This piece joins a pick robot's right upper arm to its gearbox and stops the arm at both ends of its swing. The gearbox output, facing rearward, is ISO 9409-1 size 50: 31.5 mm recess, seven M6 threads and a 6 mm dowel hole on a 50 mm circle. The arm is a carbon tube, 65 mm outside and 61 inside. It starts 66 mm from the shoulder axis, points at that axis, and its centre line lies 35 mm behind the output face.

Two fixed rubber buffers, 44 mm in diameter, stand parallel to the axis at 17.5 mm outward and 78.5 up, and at 55.5 inward and 43.5 down. They reach from 2 mm in front of the output face to 16 behind it. They must stop the shoulder-to-elbow line, 4.4° below the tube's, at 80° down and 20° up. A 5 mm setting pin, 48 mm inward and 35.5 up, must lock it at 30° down. Peak torque is 200 N m; 100 are needed a year.

Peak torque, two stops and a bonded tube meet in one piece, so I mill it from a block of 7075.

A 4 mm high pilot centres it in the recess. A diamond pin, pressed in on the bench, clocks it, and seven M6 screws clamp it through a 12 mm floor. They go in from the rear through a 62 mm pocket, which passes their 10 mm heads on the 50 mm circle and takes out weight.

The tube slides over a spigot 60.7 mm in diameter and 35 long, which leaves 0.3 mm for epoxy. The spigot is bored to 54 mm; 200 N m of bending over its 8,200 mm³ gives 24 MPa.

A horn 14 mm thick lies flush with the mounting face, so it stays 2 mm inside the buffers' length at each end. It reaches 75 mm from the axis and has a 22 mm radius saddle on each flank, so a buffer is met over an area and not on an edge. About 65 mm out, 200 N m makes 3 kN. The setting pin's hole is in the same horn.

The part in build123d (millimetres):

```python
"""Right shoulder hub. Bolts to the gearbox output.

The origin is where the shoulder axis meets the tube's centre line. X runs out along the tube and Z forward along the axis; the mounting face is at Z = 35.
"""

import math
from build123d import *

SHOULDER_X = 92.5
HUB_NECK, ARM_TUBE_LENGTH, ELBOW_NECK = 66, 184, 39
ARM_REACH = HUB_NECK + ARM_TUBE_LENGTH + ELBOW_NECK
ELBOW_DROP = 22  # the elbow axis lies below the tube's centre line
RAISED, LOWERED = -20, 80  # shoulder-to-elbow line below the horizontal, on the buffers
ARM_TUBE = (65, 61)
BOND = 0.3  # epoxy gap on the diameter
LEAD = 0.5
PRESS = 0.02
PLATE_T = 20
PLATE_GAP = 48  # from the tube's centre line forward to the plate that carries the gearbox
SPACER_AT, POST_AT = (110, 78.5), (37, -43.5)
BUFFER_D = 44
OPTION_ROW, OPTION_PITCH = 35.5, 22.25  # the setting pin goes in this far above the shoulders, and two pitches from midway between them
MASTER_PIN, MASTER_DEPTH, MASTER_ANGLE = 5, 6, 30  # a pin through the plate drops into a hub's horn at this shoulder angle
FLANGE_T = 7
OUTPUT_FACE = -26
OUTPUT_RECESS = 31.5
OUTPUT_CIRCLE = 50
HUB_PIN = (6, 4)
HUB_FACE = PLATE_GAP + PLATE_T - FLANGE_T + OUTPUT_FACE
HUB_R, HUB_END, HUB_FLOOR, HUB_POCKET, HUB_PILOT, HUB_CENTRE = 36, 52, 12, 62, 4, 20
HORN_R, HORN_T = 75, 14  # a hub's horn swings between two buffers
SPIGOT, SPIGOT_LEAD, ARM_HOLLOW, HUB_HOLLOW_END = 35, 1, 54, 38
CLEAR = {2.5: 2.9, 3: 3.4, 4: 4.5, 5: 5.5, 6: 6.6, 8: 9, 12: 13.5}
UP, DOWN = (Align.CENTER, Align.CENTER, Align.MIN), (Align.CENTER, Align.CENTER, Align.MAX)


def polar(radius, angle):
    return Vector(radius * math.cos(math.radians(angle)), radius * math.sin(math.radians(angle)))


def ring_of(circle, count, first=0):
    return [tuple(polar(circle / 2, first + 360 * k / count))[:2] for k in range(count)]


def both(x, y):
    return [(-x, y), (x, y)]


def level(z):
    """A face that looks up."""
    return Plane.XY.offset(z)


def under(points, z):
    """Places on a face that looks down."""
    return [Location((x, y, z), (180, 0, 0)) for x, y in points]


def over(points, z):
    return [(x, y, z) for x, y in points]


def pocket(d, depth):
    Cylinder(d / 2, depth, align=DOWN, mode=Mode.SUBTRACT)


def section(*points, plane=Plane.XZ):
    """Half a section, to be revolved."""
    with BuildSketch(plane) as half:
        Polygon(*points, align=None)
    return half.sketch


def tangent_from(point, radius, way):
    """Where a line from the point touches a circle about the origin; way 1 goes round anticlockwise."""
    turn = math.degrees(math.atan2(point[1], point[0]) + way * math.acos(radius / math.hypot(*point)))
    return tuple(polar(radius, turn))[:2]


DROP_ANGLE = math.degrees(math.atan2(ELBOW_DROP, ARM_REACH))
MASTER_HOLES = both(2 * OPTION_PITCH, OPTION_ROW)
OUTPUT_DOWEL, *OUTPUT_SCREWS = ring_of(OUTPUT_CIRCLE, 8)


def on_hub(point, swing):
    """Where a fixed point, measured from midway between the robot's shoulders, lies on the hub with the arm at this shoulder angle."""
    return (Vector(*point) - Vector(SHOULDER_X, 0)).rotate(Axis.Z, swing - DROP_ANGLE)


def hub_outline():
    with BuildSketch() as outline:
        Circle(HUB_R)
        Rectangle(HUB_END, 2 * HUB_R, align=(Align.MIN, Align.CENTER))
    return outline.sketch


def horn_outline():
    """The horn has a saddle on each flank, which meets a buffer about 65 from the shoulder axis."""
    upper, lower = on_hub(SPACER_AT, LOWERED), on_hub(POST_AT, RAISED)
    upper_heel, lower_heel = (tuple(centre * (1 - BUFFER_D / 2 / centre.length))[:2] for centre in (upper, lower))
    with BuildSketch() as outline:
        Polygon((0, 0), tangent_from(upper_heel, HUB_R, -1), upper_heel, upper, upper + lower, lower, lower_heel, tangent_from(lower_heel, HUB_R, 1), align=None)
        Circle(HORN_R, mode=Mode.INTERSECT)
        with Locations(upper, lower):
            Circle(BUFFER_D / 2, mode=Mode.SUBTRACT)
        add(hub_outline())
    return outline.sketch


spigot, end = (ARM_TUBE[1] - BOND) / 2, HUB_NECK + SPIGOT
with BuildPart() as hub:
    extrude(hub_outline(), HUB_FACE, both=True)
    extrude(level(HUB_FACE) * horn_outline(), -HORN_T)
    revolve(section((HUB_END - 3, 0), (HUB_END - 3, ARM_TUBE[0] / 2), (HUB_NECK, ARM_TUBE[0] / 2), (HUB_NECK, spigot),
                    (end - SPIGOT_LEAD, spigot), (end, spigot - SPIGOT_LEAD), (end, 0), plane=Plane.XY), Axis.X)
    with Locations((0, 0, HUB_FACE)):
        Cylinder(OUTPUT_RECESS / 2 - 0.01, HUB_PILOT, align=UP)
    chamfer(hub.faces().sort_by(Axis.Z)[-1].edges(), LEAD)
    with Locations(Location((end, 0, 0), (0, 90, 0))):
        pocket(ARM_HOLLOW, end - HUB_HOLLOW_END)
    with Locations(*under([(0, 0)], -HUB_FACE)):
        CounterBoreHole(HUB_CENTRE / 2, HUB_POCKET / 2, 2 * HUB_FACE - HUB_FLOOR)
    with Locations(*over(OUTPUT_SCREWS, HUB_FACE)):
        pocket(CLEAR[6], HUB_FLOOR)
    with Locations((*OUTPUT_DOWEL, HUB_FACE)):
        pocket(HUB_PIN[1] - PRESS, HUB_FLOOR)
    with Locations(on_hub(MASTER_HOLES[1], MASTER_ANGLE) + Vector(0, 0, HUB_FACE)):
        pocket(MASTER_PIN, MASTER_DEPTH)

result = hub.part
```
